Fixed foot of a palletizing robot's arm; the first joint turns on top of it. Heights are from its sole, positions from the arm's axis.

- Below: a 10 mm steel plate, and under it a pedestal head with four M12 threads on a 160 mm square and 8 mm dowels at (87, −55) and (−87, 55).
- Above: a bearing ring, 32 mm bore, seated at height 125. Eight M12 screws on a 54 mm circle come from below through a clamp ring 74 mm across, which seats at 105.5. One 6 mm pin sits 31 mm out.
- A hardened seal sleeve, 149 mm bore, from 116 to 124.
- A 20 mm cable tube on the axis, ending at 147.
- An M20 cable connector facing rearward at height 33.
- Room: a box starts 98 mm behind the axis; the turning housing starts at 117.
- Load: 1,140 N·m tipping, 720 N·m twisting.
- Indoors; 200 a year.

The part is a hollow drum between a square sole and a thick hub. Cut from solid it would start as a block of about 16 kg, so at 200 a year I sand cast it in A356 and machine only the fits.

The drum's wall is 9 to 10 mm, drafted inside and out. The sole is 194 mm square, which ends 1 mm short of the box, and 20 mm thick.

Tipping toward a corner pulls that M12 with 1,140 / 0.226 = 5 kN, far below a 40 kN preload. Spot faces 26 mm wide give hardened washers a true seat on the cast top.

One dowel hole is round and the other is a slot along the line between them. The round one places the foot, the slot only stops it turning, and pitch errors do no harm.

The hub's collar is turned to 149 mm for the sleeve, because a seal lip would wear the casting. A single 32 mm pilot centres the bearing.

The inner corners where the drum meets sole and hub have 5 mm radii, because a sand casting can tear at a sharp corner as it cools. The sole's radius ends 96 mm from the axis, 2 mm short of the dowel slot.

The connector's 24 mm shoulder needs a flat seat, and the round wall falls away 0.8 mm at its sides. So the M20 hole has a spot face 25 mm wide, 89 mm from the axis, deep enough to clean up a cast wall and still leave about 8 mm of it. The shoulder reaches down to height 21 and the sole's radius up to 25, so the spot face runs out through that radius.

CAD program (build123d, mm):

```python
"""Foot. z = 0 lies 117 mm above its sole, where the turning housing starts; +y points rearward."""

import math
from dataclasses import dataclass
from functools import cache
from build123d import *

HEAD_Z = 1126
ADAPTER_T = 10
SHOULDER_Z = 1360
SEAM = 1
PILOT_FIT = 0.01
BOND = 0.025
FOOT, FOOT_T, FOOT_PITCH, FOOT_DOWEL, FOOT_PLUG_Z = 194, 20, 160, (87, -55), 33
SPOT_D = 26
SPOT_DEPTH = 1.5
DOWEL_FIT = 8.02
DOWEL_SLOT_L = 10
WEAR_T = 0.5
CAST_R = 5  # in the corners where the drum meets sole and hub
PLUG_SEAT_R, PLUG_SEAT_D = 89, 25  # the connector's spot face: its distance from the axis, and its width
CLEAR = {3: 3.4, 4: 4.5, 5: 5.5, 6: 6.6, 8: 9, 10: 11, 12: 13.5}
CAP_HEAD = {3: 5.5, 4: 7, 5: 8.5, 6: 10, 8: 13, 10: 16, 12: 18}
DOWN = (Align.CENTER, Align.CENTER, Align.MAX)


@dataclass(frozen=True)
class Size:
    """One size of joint. z runs from the seam at its output toward its cap, and its neck points to -x. Screws are (count, thread, length)."""

    name: str
    r: float  # housing
    wall: float
    lobe: tuple  # x, y and radius of the two arcs that swell it into an egg
    swell_z: float
    neck_z: float
    neck: float
    rim_z: float
    top_z: float
    crown: float  # cap
    cap_wall: float
    cap_screws: tuple
    cap_pillar: int
    band_w: float  # seam at the neck
    plug_r: float
    plug_wall: float
    plug_l: float
    neck_screws: tuple
    neck_screw_z: float
    neck_pin: tuple  # diameter, length
    seal: tuple  # inner radius, outer radius, width
    roller: tuple  # crossed roller bearing: bore radius, race radius, outer radius, width
    roller_r: float
    roller_screws: tuple
    bulkhead: float
    gear: int  # strain wave set
    spline: tuple  # circular spline: cup radius, pilot radius, outer radius, width
    ring_r: float
    ring_screws: tuple
    ring_grip: float
    ring_washer: tuple  # bore, outside, thickness
    o_ring: tuple  # cord, and the depth and width of its rebate
    boss_t: float  # of the flexspline
    nut_t: float
    hub_r: float
    hub_screws: tuple
    hub_pins: tuple  # circle radius, diameter, length
    clamp_t: float
    case_r: float  # motor
    case_front: float
    stack: float
    stator: tuple  # bore radius, outer radius, length of the end turns
    rotor_r: float
    ball: tuple  # bore radius, outer radius, width
    snap: tuple  # snap ring: groove depth, thickness, radial width
    lip_seal: tuple  # outer radius, width
    shaft_bore: float
    shield_t: float
    brake: tuple  # disc radius, screw circle radius, outer radius, length
    brake_screw: int
    small_screw: int
    pillar: int
    tube: tuple  # bore radius, end radius, stock radius
    tail_r: float
    lead_hole: float
    phase_d: float
    wire_d: float

    carrier_t = 4
    board_pillar = 6
    plug_lip = 2

    roller_z = property(lambda s: s.seal[2] + 1)
    bulkhead_z = property(lambda s: s.roller_z + s.roller[3])
    spline_z = property(lambda s: s.bulkhead_z + s.bulkhead)
    case_z = property(lambda s: s.spline_z + s.spline[3])
    room_z = property(lambda s: s.case_z + s.case_front)
    stack_z = property(lambda s: s.room_z + 2 + s.stator[2])
    shield_z = property(lambda s: s.stack_z + s.stack + s.stator[2] + 3)
    front_ball_z = property(lambda s: s.room_z - s.ball[2])
    rear_ball_z = property(lambda s: s.brake_z - s.ball[2])
    journal_z = property(lambda s: s.brake_z + s.snap[1] + SNAP_PLAY + 5 * s.snap[0])
    lead_z = property(lambda s: s.shield_z - 3 - s.lead_hole / 2)
    brake_z = property(lambda s: s.shield_z + s.shield_t)
    tail_z = property(lambda s: s.brake_z + s.brake[3])
    carrier_z = property(lambda s: s.brake_z + s.pillar)
    board_z = property(lambda s: s.carrier_z + s.carrier_t + s.board_pillar)
    well_z = property(lambda s: s.carrier_z + s.carrier_t + s.cap_pillar)
    pillar_r = property(lambda s: (s.stator[1] + s.case_r) / 2)
    nose_r = property(lambda s: s.ball[0] - 1)
    band_r = property(lambda s: s.r - 3)
    neck_face = property(lambda s: s.neck - s.plug_lip)
    neck_pin_at = property(lambda s: ((s.plug_r + s.band_r) / 2, 0))
    ring_head_z = property(lambda s: s.case_z + s.ring_grip - s.ring_screws[2])
    ring_seat_z = property(lambda s: s.ring_head_z + s.ring_washer[2])
    ring_seat_d = property(lambda s: s.ring_washer[1] + 1)
    roller_head_z = property(lambda s: s.roller_z + s.roller_screws[1] + 0.5)
    roller_grip = property(lambda s: s.roller_head_z + s.roller_screws[2] - s.bulkhead_z)
    relief_r = property(lambda s: s.roller[1] + 1)
    boss_r = property(lambda s: round(s.hub_r + 0.8 * s.hub_screws[1]))
    nut_z = property(lambda s: s.bulkhead_z + s.boss_t)
    pilot_z = property(lambda s: s.bulkhead_z + s.hub_screws[1])
    tube_z = property(lambda s: s.pilot_z - 12)
    hub_head_z = property(lambda s: s.nut_z + s.nut_t - s.hub_screws[2])
    hub_pin_z = property(lambda s: s.nut_z - 0.2 - s.hub_pins[2])
    hub_pin_shank = property(lambda s: math.floor(s.roller_z - s.hub_pin_z))
    hub_seat_z = property(lambda s: s.hub_head_z + s.clamp_t)
    clamp_r = property(lambda s: s.hub_r + CAP_HEAD[s.hub_screws[1]] / 2 + 1)
    tube_end_z = property(lambda s: s.carrier_z + s.carrier_t + 2)
    offset = property(lambda s: s.neck_z + s.neck + SEAM)
    cap_points = property(lambda s: [(x, side * y) for x, y in s.cap_screws for side in (1, -1)])


LARGE = Size("Large", r=90, wall=6, lobe=(44, 19, 76), swell_z=30, neck_z=107, neck=112, rim_z=189, top_z=265, crown=22, cap_wall=3, cap_screws=((-52, 58), (72, 76)), cap_pillar=30,
             band_w=21.5, plug_r=77, plug_wall=10, plug_l=21, neck_screws=(16, 6, 20), neck_screw_z=12, neck_pin=(5, 12), seal=(75, 85, 7),
             roller=(16, 66.5, 84, 22), roller_r=78.5, roller_screws=(12, 6, 30), bulkhead=38,
             gear=45, spline=(57, 62, 77.5, 19), ring_r=70, ring_screws=(12, 8, 60), ring_grip=14, ring_washer=(8.7, 16, 1), o_ring=(1.5, 1.1, 2),
             boss_t=4.5, nut_t=15, hub_r=27, hub_screws=(8, 12, 65), hub_pins=(31, 6, 45.5), clamp_t=4,
             case_r=67.5, case_front=22, stack=40, stator=(41, 57.5, 7.5), rotor_r=25, ball=(17.5, 23.5, 7), snap=(0.6, 1.5, 2.3), lip_seal=(23.5, 7), shaft_bore=12, shield_t=8,
             brake=(34, 42, 48, 20), brake_screw=20, small_screw=4, pillar=35, tube=(8.5, 10, 11), tail_r=13.5, lead_hole=11, phase_d=3.6, wire_d=4)
SNAP_PLAY = 0.1
FOOT_Z = HEAD_Z + ADAPTER_T
FOOT_H = SHOULDER_Z - LARGE.neck_z - FOOT_Z


def polar(r, angle):
    return r * math.cos(math.radians(angle)), r * math.sin(math.radians(angle))


def circle_of(r, count, start=0):
    return [polar(r, start + 360 * k / count) for k in range(count)]


def corners(x, y):
    return [(x, y), (-x, y), (-x, -y), (x, -y)]


def on_level(points, z, flip=False):
    """Places at height z whose own -z points down, or up if flipped."""
    return [Pos(x, y, z) * Rot(180 if flip else 0, 0, 0) for x, y in points]


def radial(r, z, count, start=None):
    """Places round a cylinder, each with its z pointing outward."""
    return [Rot(0, 0, (180 / count if start is None else start) + 360 * k / count) * Pos(r, 0, z) * Rot(0, 90, 0) for k in range(count)]


def chamfered(profile):
    """The corners (r, z) of a turned profile; a third number is a chamfer on that corner."""
    out = []
    for k, (r, z, *size) in enumerate(profile):
        for other in (profile[k - 1], profile[(k + 1) % len(profile)]) if size else ():
            way = math.hypot(other[0] - r, other[1] - z)
            out.append((r + (other[0] - r) * size[0] / way, z + (other[1] - z) * size[0] / way))
        out += [] if size else [(r, z)]
    return out


def half_section(profile):
    return Face(Wire.make_polygon([(r, 0, z) for r, z in chamfered(profile)]))


def drilled(places, d, depth):
    with Locations(*places):
        Cylinder(d / 2, depth, align=DOWN, mode=Mode.SUBTRACT)


def hub_face(s, sleeve=0):
    """What every output piece has toward its joint: the seal's collar, the bearing's boss, one pilot that centres bearing and flexspline, and the cable tube's socket."""
    pilot, boss, socket = s.roller[0] - PILOT_FIT, s.roller[1] - 2, s.tube[1] + BOND
    return [(s.seal[0] - sleeve, -SEAM), (s.seal[0] - sleeve, s.seal[2], 0.8), (boss, s.seal[2]), (boss, s.roller_z), (pilot, s.roller_z), (pilot, s.pilot_z, 0.5), (socket, s.pilot_z, 0.3), (socket, s.tube_z), (s.tube[0], s.tube_z)]


def hub_points(s):
    return circle_of(s.hub_r, s.hub_screws[0])


def hub_pin_points(s):
    """The two dowel holes that bearing ring and flexspline have between their screws. The output piece's pin enters the first."""
    return circle_of(s.hub_pins[0], 2, 180 / s.hub_screws[0])


def hub_holes(s):
    drilled(on_level(hub_points(s), s.roller_z), CLEAR[s.hub_screws[1]], s.roller_z - s.hub_seat_z)
    drilled(on_level(hub_pin_points(s)[:1], s.roller_z), s.hub_pins[1], s.roller_z - s.hub_seat_z)


FOOT_POINTS = corners(FOOT_PITCH / 2, FOOT_PITCH / 2)
FOOT_DOWELS = [FOOT_DOWEL, (-FOOT_DOWEL[0], -FOOT_DOWEL[1])]
DOWEL_LINE = math.degrees(math.atan2(FOOT_DOWEL[1], FOOT_DOWEL[0]))
FOOT_PLUG = radial(PLUG_SEAT_R, FOOT_PLUG_Z - FOOT_H, 1, 90)[0]


def foot_profile():
    s = LARGE
    return [(s.r - 8, -FOOT_H), (s.r + 1, -FOOT_H), (s.r + 1, FOOT_T - FOOT_H), (s.r - 1, -SEAM), *hub_face(s, WEAR_T), (s.tube[0], s.hub_seat_z), (s.r - 11, s.hub_seat_z)]


def foot_flange(z):
    with BuildPart() as flange:
        with BuildSketch(Plane.XY.offset(z)):
            RectangleRounded(FOOT, FOOT, 6)
        extrude(amount=FOOT_T - FOOT_H - z, taper=1.5)
    return flange.part


@cache
def make_foot():
    with BuildPart() as piece:
        add(foot_flange(-FOOT_H))
        revolve(half_section([(0, -FOOT_H), foot_profile()[0], foot_profile()[-1], (0, LARGE.hub_seat_z)]), Axis.Z, mode=Mode.SUBTRACT)
        revolve(half_section(foot_profile()), Axis.Z)
        in_corner = lambda edge: any(math.dist((math.hypot((edge @ 0.5).X, (edge @ 0.5).Y), (edge @ 0.5).Z), corner) < 0.01 for corner in (foot_profile()[2], foot_profile()[-1]))
        fillet(piece.edges().filter_by(in_corner), CAST_R)  # left sharp, they can tear as the casting cools
        hub_holes(LARGE)
        drilled(on_level(FOOT_POINTS, FOOT_T - FOOT_H), CLEAR[12], FOOT_T)
        drilled(on_level(FOOT_POINTS, FOOT_T - FOOT_H), SPOT_D, SPOT_DEPTH)
        drilled(on_level(FOOT_DOWELS[:1], FOOT_T - FOOT_H), DOWEL_FIT, FOOT_T)
        with BuildSketch(Plane.XY.offset(-FOOT_H)):  # the round hole places the foot, and the slot only turns it
            with Locations(FOOT_DOWELS[1]):
                SlotOverall(DOWEL_SLOT_L, DOWEL_FIT, rotation=DOWEL_LINE)
        extrude(amount=FOOT_T, mode=Mode.SUBTRACT)
        drilled([FOOT_PLUG * Pos(0, 0, 10)], PLUG_SEAT_D, 10)  # runs out through the sole's radius
        drilled([FOOT_PLUG], 20, 13)
    return piece.part


result = make_foot()
```
